The body joins two air cylinders and a needle foot to the buyer's machine. Datum: middle of the sole, z up. Two opposed arms rise from it at 30°; s runs along each, t square to it, upward. All in mm.

- Each cylinder seats at s=24, rod at t=15, with two M3 screws 22 apart at t=15 and two 2 mm dowels 15 apart at t=19.3. It takes air at t=11.5 and t=5.3 through its flat rear face, each crossing sealed by an O-ring of 3 bore and 1 cord that lies in the body. Its rail, 7.6 wide, reaches t=28.7.
- Two 1.5 mm needles per arm pass at t=3.5, 16 and −13.5 off centre, plus being towards the back on the right arm and towards the front on the left.
- The foot's pocket is 27 × 16 with corner radii of 3.2, from z=1.2 up to z=8.5, with an M2.5 screw at z=4.5 in each end.
- Top face z=56: four M4 on a 20 square. Back: M5 at z=14 and z=43. Front: two M5 air ports. A 10.5 passage runs up the middle.

Air to 7 bar. 500 a year.

Everything here is a face, a thread or a drilling at an angle, and 500 a year pays for no casting die, so the body is milled from 6061-T6 bar and anodised.

The flanks stand square to the arms and leave a waist 14.6 mm across. A notch for each cylinder's rail cuts into it; the wall to the passage is 0.9 mm there, but solid metal 12 mm wide on either side carries the load.

Each port feeds both cylinders through slanted 2 mm drillings. Both circuits pass in front of the passage, with at least 1.0 mm of wall to it. That frees the back for M5 threads 9 mm deep, whose drillings end 1.2 mm short of the passage.

The needle ways are 1.9 mm, wide enough to leave the guiding to the foot. Below, a tongue of 26.9 × 15.9 mm fills the foot's pocket with 0.1 mm of play and takes its screws.

The part in build123d (millimetres):

```python
"""Body."""

from math import cos, radians, sin, tan
from build123d import *

ANGLE = 30  # needles to the sole
ROD_T = 15
BREAK = 0.5  # chamfer on outside edges
LEAD = 0.3  # lead-in on small bores and shaft ends
POINT = 140  # angle of the drills
PITCH = {2.5: 0.45, 3: 0.5, 4: 0.7, 5: 0.8, 6: 1}
TAP_RUNOUT = 1.6  # pitches of drilled hole under a thread
SIN, COS = sin(radians(ANGLE)), cos(radians(ANGLE))
HEIGHT = 56
WIDTH = 35
TOP_LENGTH = 31
HIP_LENGTH = 39.5
FLANK_S = 24
WAIST_T = 27
TOP_RADIUS = 1
CENTRE_HOLE = 10.5
TOP_THREAD, TOP_PITCH = 4, 20
TOP_THREAD_DEPTH = 8
BACK_THREAD, BACK_PITCH, BACK_LOW = 5, 29, 14
BACK_THREAD_DEPTH = 9  # 7.4 of full thread
PORT_THREAD, PORT_CHAMFER = 5, 0.2
PORT_DEPTH = 6.5  # 4.9 of full thread, for the 4 mm stud of an ISO 16030 M5 fitting
PORT_X, PORT_1_Z, PORT_2_Z = 7.5, 16.9, 13.2
NOTCH_WIDTH, NOTCH_T, NOTCH_RADIUS = 11, 29.3, 3.2  # room for the barrel's rail
TONGUE_LENGTH, TONGUE_WIDTH, TONGUE_RADIUS, TONGUE_END = 27, 16, 3.5, 1.5  # carries the foot
TONGUE_PLAY = 0.1
NEEDLE_WAY = 1.9
DOWEL = 2
DOWEL_PITCH = 15
DOWEL_T = 19.3
DOWEL_DEPTH = 3.6
DOWEL_PILOT = 1.9
DOWEL_PILOT_DEPTH = 4.2
GALLERY = 2
REAR_FEED_T, ROD_FEED_T = 11.5, 5.3  # where the air crosses from flank to barrel
JUNCTION_1_Y, JUNCTION_2_Y = -11.5, -8  # both circuits pass in front of the centre hole, clear of the back mount
OVERRUN = 0.6  # of a gallery past the one that it meets
TRANSFER_SEAT, TRANSFER_DEPTH = 5.2, 0.8
SPOT, SPOT_DEPTH, JIG_POINT = 2.6, 0.8, 118  # a stub drill cuts the seat on which each slanted gallery starts
FOOT_HEIGHT = 8.5
FOOT_THREAD = 2.5
FOOT_SCREW_Z = 4.5
BARREL_LENGTH = 32
BARREL_THREAD = 3
BARREL_SCREW_PITCH = 22
BARREL_THREAD_DEPTH = 6.6  # 5.6 of full thread, for a screw that enters 4.7
HIGH_T = 3.5
HIGH_ROW = (16, -13.5)  # across the arm; the other arm's needles pass 2.5 to the side of these
BEVEL_S = FOOT_HEIGHT / SIN  # the foot's bevels meet the body's lower walls, which lie at t = 0
SEAT_S = FLANK_S - TRANSFER_DEPTH
UP = (Align.CENTER, Align.CENTER, Align.MIN)
DOWN = (Align.CENTER, Align.CENTER, Align.MAX)
RIGHT = Plane((0, 0, 0), x_dir=(0, 1, 0), z_dir=(COS, 0, SIN)).location  # x across the arm, y = t, z = s
LEFT = Rot(0, 0, 180) * RIGHT
ARMS = (RIGHT, LEFT)


def on_arms(spots, s):
    """Places at s on the right arm and then on the left, for spots given as (across, t)."""
    return [arm * Pos(across, t, s) for arm in ARMS for across, t in spots]


def front_view(s, t):
    """x and z of a point on the right arm."""
    return s * COS - t * SIN, s * SIN + t * COS


def both_sides(half):
    """A closed outline from its right half, counter-clockwise; a corner is (x, y) or (x, y, radius)."""
    return [*half, *[(-x, *rest) for x, *rest in reversed(half)]]


def rounded(corners):
    """A sketch of an outline, with the radii that its corners name."""
    with BuildSketch() as outline:
        Polygon(*[corner[:2] for corner in corners], align=None)
        for x, y, radius in (corner for corner in corners if len(corner) == 3):
            fillet(outline.vertices().sort_by_distance((x, y, 0))[0], radius)
    return outline.sketch


def turned(profile):
    """A solid of revolution about z from (radius, z) points."""
    with BuildPart() as solid:
        with BuildSketch(Plane.XZ):
            Polygon(*profile, align=None)
        revolve(axis=Axis.Z)
    return solid.part


def cone_depth(diameter, angle=POINT):
    return diameter / 2 / tan(radians(angle / 2))


def drilling(diameter, depth, mouth=0, point=POINT):
    """The room of a drilled hole from z = 0 down, with the drill's point and a chamfer at its mouth."""
    r = diameter / 2
    top = [(r + mouth, 0), (r, -mouth)] if mouth else [(r, 0)]
    return turned([(0, 0), *top, (r, -depth), (0, -depth - cone_depth(diameter, point))])


def core(thread):
    return round(thread - PITCH[thread], 2)


def core_depth(thread, depth):
    return round(depth + TAP_RUNOUT * PITCH[thread], 1)


def tapping(thread, depth, mouth=LEAD):
    """The room of a blind tapped hole from z = 0 down."""
    r, inner, floor = thread / 2, core(thread) / 2, core_depth(thread, depth)
    return turned([(0, 0), (r + mouth, 0), (r, -mouth), (r, -depth), (inner, -depth), (inner, -floor), (0, -floor - cone_depth(2 * inner))])


def circuit(feed_t, port_z, junction_y):
    """One air circuit in the body: two slanted legs from the flanks that meet beside the centre hole, and the
    port's own drilling, which runs into one of them. Gives each leg as (mouth, junction), and the y of that meeting."""
    x, z = front_view(SEAT_S, feed_t)
    share = (x - PORT_X) / x
    junction = Vector(0, junction_y, z + (port_z - z) / share)
    return [(Vector(side * x, 0, z), junction) for side in (1, -1)], junction_y * share


WITHDRAW_LEGS, WITHDRAW_Y = circuit(REAR_FEED_T, PORT_1_Z, JUNCTION_1_Y)
PIERCE_LEGS, PIERCE_Y = circuit(ROD_FEED_T, PORT_2_Z, JUNCTION_2_Y)
PORTS = [(-PORT_X, PORT_1_Z, WITHDRAW_Y + OVERRUN), (PORT_X, PORT_2_Z, PIERCE_Y + OVERRUN)]  # x, z, and the y where it ends
FEEDS = [(0, REAR_FEED_T), (0, ROD_FEED_T)]
EARS = [(side * BARREL_SCREW_PITCH / 2, ROD_T) for side in (1, -1)]
DOWELS = [(side * DOWEL_PITCH / 2, DOWEL_T) for side in (1, -1)]
HIGH_NEEDLES = [(across, HIGH_T) for across in HIGH_ROW]
BACK_HOLES = (BACK_LOW, BACK_LOW + BACK_PITCH)
FOOT_SCREWS = [Rot(0, 0, turn) * Pos(0, 0, FOOT_SCREW_Z) * Rot(0, 90, 0) for turn in (0, 180)]  # z points out of an end
BODY_OUTLINE = both_sides([
    front_view(BEVEL_S, 0),
    (HIP_LENGTH / 2, HIP_LENGTH / 2 * SIN / COS),
    (HIP_LENGTH / 2, (FLANK_S - HIP_LENGTH / 2 * COS) / SIN),
    front_view(FLANK_S, WAIST_T),
    (TOP_LENGTH / 2, (WAIST_T + TOP_LENGTH / 2 * SIN) / COS),
    (TOP_LENGTH / 2, HEIGHT, TOP_RADIUS),
])

with BuildPart() as body:
    extrude(Plane.XZ * rounded(BODY_OUTLINE), amount=WIDTH / 2, both=True)
    broad_faces = body.faces().filter_by(Axis.Y)
    chamfer(broad_faces.edges().filter_by(lambda edge: edge.center().Z > FOOT_HEIGHT + BREAK), BREAK)
    # Tongue for the foot
    with BuildSketch(Plane.XY.offset(TONGUE_END)):
        RectangleRounded(TONGUE_LENGTH - TONGUE_PLAY, TONGUE_WIDTH - TONGUE_PLAY, TONGUE_RADIUS)
    extrude(amount=FOOT_HEIGHT - TONGUE_END)
    chamfer(body.faces().sort_by(Axis.Z)[0].edges(), BREAK)
    with Locations(FOOT_SCREWS[0]):
        Cylinder(FOOT_THREAD / 2, TONGUE_LENGTH, mode=Mode.SUBTRACT)
    # Centre hole and top mount: 4 x M4 on a 20 mm square
    with Locations((0, 0, HEIGHT)):
        CounterSinkHole(CENTRE_HOLE / 2, CENTRE_HOLE / 2 + LEAD, counter_sink_angle=90)
        with GridLocations(TOP_PITCH, TOP_PITCH, 2, 2):
            add(tapping(TOP_THREAD, TOP_THREAD_DEPTH), mode=Mode.SUBTRACT)
    with Locations((0, 0, TONGUE_END)):
        Cone(CENTRE_HOLE / 2 + BREAK, CENTRE_HOLE / 2, BREAK, align=UP, mode=Mode.SUBTRACT)
    # Back mount: 2 x M5, 29 mm apart
    with Locations(*[Pos(0, WIDTH / 2, z) * Rot(-90, 0, 0) for z in BACK_HOLES]):
        add(tapping(BACK_THREAD, BACK_THREAD_DEPTH), mode=Mode.SUBTRACT)
    # Air ports: M5, for fittings that seal on the face
    for x, z, end in PORTS:
        with Locations(Pos(x, -WIDTH / 2, z) * Rot(90, 0, 0)):
            add(tapping(PORT_THREAD, PORT_DEPTH, PORT_CHAMFER), mode=Mode.SUBTRACT)
            add(drilling(GALLERY, WIDTH / 2 + end), mode=Mode.SUBTRACT)
    # Flanks: rail notch, barrel threads, dowel holes, ways of the upper needles, seats of the transfer rings
    with BuildSketch(*on_arms([(0, NOTCH_T - NOTCH_WIDTH / 2)], FLANK_S)):
        RectangleRounded(NOTCH_WIDTH, NOTCH_WIDTH, NOTCH_RADIUS)
    extrude(amount=BARREL_LENGTH, mode=Mode.SUBTRACT)
    with Locations(*on_arms(EARS, FLANK_S)):
        add(tapping(BARREL_THREAD, BARREL_THREAD_DEPTH), mode=Mode.SUBTRACT)
    with Locations(*on_arms(DOWELS, FLANK_S)):
        add(drilling(DOWEL_PILOT, DOWEL_PILOT_DEPTH, LEAD), mode=Mode.SUBTRACT)
        Cylinder(DOWEL / 2, DOWEL_DEPTH, align=DOWN, mode=Mode.SUBTRACT)
    with Locations(*on_arms(HIGH_NEEDLES, FLANK_S)):
        add(drilling(NEEDLE_WAY, FLANK_S - HIGH_T), mode=Mode.SUBTRACT)
    with Locations(*on_arms(FEEDS, SEAT_S)):
        Cylinder(TRANSFER_SEAT / 2, TRANSFER_DEPTH, align=UP, mode=Mode.SUBTRACT)
    # Galleries
    for mouth, junction in WITHDRAW_LEGS + PIERCE_LEGS:
        with Locations(Plane(mouth, z_dir=mouth - junction).location):
            add(drilling(GALLERY, (mouth - junction).length + OVERRUN, point=JIG_POINT), mode=Mode.SUBTRACT)
            with Locations((0, 0, SPOT_DEPTH)):
                add(drilling(SPOT, 2 * SPOT_DEPTH, point=JIG_POINT), mode=Mode.SUBTRACT)

result = body.part
```
